Three pivots in each clamp need a permanent pin, 300,000 a year. Each joins two steel walls, 2.5 mm thick and 7.9 mm apart, through a 7.5 mm thick part with a 7 mm hole that must keep turning freely between them. The holes in the walls can be made to suit the pin. The worst pivot carries 7.5 kN across the pin, shared by the two walls, and it gets only a drop of oil.

An ordinary rivet would draw the walls together as its head is formed and could clamp the moving part. I give this one a shoulder: the shank is 6.8 mm through the near wall and the moving part, then steps down to 6 mm through the far wall. The shoulder stops that wall, so the 0.2 mm of side play on each side survives.

In the 7 mm hole, 6.8 mm leaves 0.2 mm of play. Treated as a beam between the walls, the shank sees 3.73 kN × 3.3 mm / 30.9 mm³ = 400 MPa, and the tail 3.73 kN / 28.3 mm² = 132 MPa in shear.

The steel must take that and still spread from 6 to 9.5 mm without splitting. I choose cold-headed 23MnB4, left unhardened, with a yield of at least 450 MPa on the wire order. The margin in bending is slim, about 1.1. Both heads are domed, 9.5 mm across and 2.5 mm high, and thin nickel plating protects them.

CAD program (OpenSCAD, mm):

```openscad
// Main rivet.

$fn = 96;

PIVOT_D = 7;
PIN_PLAY = 0.2;
PIVOT_SEATS = [PIVOT_D - PIN_PLAY, 6];
JAW_T = 7.5;
SHEET = 2.5;
SIDE_PLAY = 0.2;
GAP = JAW_T + 2 * SIDE_PLAY;  // between the two walls
WIDE = GAP + 2 * SHEET;
MAIN_HEAD = [9.5, 2.5];
HEAD_RIM = 0.4;

// As set, with a domed head each side. A shoulder takes the far wall, so that setting doesn't pinch the joint.
module rivet(head, grip, shank, tail) {
    head_d = head[0];
    under = grip / 2;
    rim = under + HEAD_RIM;
    top = under + head[1];
    dome = top - rim;
    dome_r = (pow(head_d / 2, 2) + pow(dome, 2)) / (2 * dome);
    half = asin(head_d / 2 / dome_r) / 2;
    steps = 24;

    // from the crown out to the rim
    arc = [for (i = [0:steps])
        let (a = 2 * half * i / steps)
        [dome_r * sin(a), top - dome_r * (1 - cos(a))]];

    rotate_extrude()
        polygon(concat(
            [for (p = arc) [p[0], -p[1]]],
            [
                [head_d / 2, -under],
                [tail / 2, -under],
                [tail / 2, SHEET - under],
                [shank / 2, SHEET - under],
                [shank / 2, under],
                [head_d / 2, under],
            ],
            [for (i = [steps:-1:0]) arc[i]]
        ));
}

rivet(MAIN_HEAD, WIDE, PIVOT_SEATS[0], PIVOT_SEATS[1]);
```
